The lower body of a mobile robot needs a cover round each end, to keep feet and litter away from the castors. Fitters take it off to jack the robot. 400 a year.

Datum: robot's centre on the floor; x to the end, y sideways, z up.

- Fixing points: M5 threads in faces at y = ±345, at x = 132, z = 48 and 142.
- Frame plate inside, at z = 120 to 126: its edge runs through (272, ±345), (338, ±327) and (445, ±213), then along x = 445 to y = ±63, with an opening between.
- Castors pivot at (305, ±265) and sweep a 66 mm radius.
- Columns stand beside the cover, up to x = 118. The frame's cross wall, which reaches out to y = ±356, ends at x = 119.
- A safety scanner looks out in the plane z = 164.5 and needs 10 mm free below it. Its body stands in the frame plate's opening and reaches x = 442.
- At least 25 mm must stay free above the floor.
- No part beyond x = 500.
- It gets knocked by trolleys.

The cover must wrap a polygonal frame closely, so I let it be a polygon too: one strip of 2 mm 5052, cut by laser and folded six times. A rounded nose would take many more strokes of the press brake and gain nothing.

Its plan runs from x = 121 along y = 347, then through (341, 332) and (449, 215) to a flat nose 430 mm wide. Round the castors the tightest spot is the slanting corner panel, which passes their sweep with about 4 mm to spare.

The strip stands from z = 32 to 151. That is 32 mm off the floor and 13.5 below the scanner's plane. The folds stiffen it, so it needs no flanges, and on both sides of the scanner the frame plate lies about 2 mm behind the nose to catch a knock. Across the plate's opening, 126 mm wide, nothing backs the sheet: a trolley's corner can press it onto the scanner, 5 mm behind. After such a knock the scanner's seat and field must be checked before the robot drives again.

Four 5.5 mm holes near the open ends are its only fixings. With those screws out it pulls straight off along x. Powder coating covers the brushed edges.

CAD program (FreeCAD, mm):

```python
"""Skirt."""

import math
import FreeCAD as App
import Part
from FreeCAD import Vector

Y, Z = Vector(0, 1, 0), Vector(0, 0, 1)
BOTH = (1, -1)
CLEAR = {3: 3.4, 4: 4.5, 5: 5.5, 6: 6.6, 8: 9, 10: 11}  # ISO 273, medium
COVER_T = 2
SIDE_Y = 347
RIDGE_X, CORNER, NOSE = 277, (341, 332), (449, 215)  # the skirt's plan
COVER_X = 121  # the skirt begins beside the column
SKIRT_Z = (32, 151)
SIDE_SCREW_X = 132
SKIRT_SCREW_Z = (48, 142)


def on_z(z, points):
    return [Vector(x, y, z) for x, y in points]


def holes(points, way, d, depth):
    """Round holes that reach depth to each side of their points."""
    return [Part.makeCylinder(d / 2, 2 * depth, p - way * depth, way) for p in points]


def bent_line(points, radius, depth):
    """The edges of a clockwise line at depth inside its points, with bends of radius at depth 0."""
    edges = []
    way = (points[1] - points[0]).normalize()
    start = points[0] + way.cross(Z) * depth
    for corner, after in zip(points[1:], points[2:]):
        next_way = (after - corner).normalize()
        back = radius * math.tan(way.getAngle(next_way) / 2)
        centre = corner - way * back + way.cross(Z) * radius
        r = radius - depth
        a = centre - way.cross(Z) * r
        middle = centre + (corner - centre).normalize() * r
        b = centre - next_way.cross(Z) * r
        edges += [Part.LineSegment(start, a).toShape(), Part.Arc(a, middle, b).toShape()]
        start, way = b, next_way
    edges.append(Part.LineSegment(start, points[-1] + way.cross(Z) * depth).toShape())
    return edges


def fold(t, points, height):
    """Bent sheet that rises from the sharp-cornered line of its outer face; the inner bend radius is t."""
    outer, inner = bent_line(points, 2 * t, 0), bent_line(points, 2 * t, t)
    inward = [(b - a).normalize().cross(Z) * t for a, b in (points[:2], points[-2:])]
    first = Part.makeLine(points[0] + inward[0], points[0])
    last = Part.makeLine(points[-1], points[-1] + inward[1])
    profile = Part.Wire(outer + [last] + inner[::-1] + [first])
    return Part.Face(profile).extrude(Z * height)


half = [(COVER_X, SIDE_Y), (RIDGE_X, SIDE_Y), CORNER, NOSE]
plan = on_z(SKIRT_Z[0], half + [(x, -y) for x, y in half[::-1]])
skirt = fold(COVER_T, plan, SKIRT_Z[1] - SKIRT_Z[0])
skirt = skirt.cut(holes([Vector(SIDE_SCREW_X, s * SIDE_Y, z) for s in BOTH for z in SKIRT_SCREW_Z], Y, CLEAR[5], 3))

result = skirt
Part.show(result)
```
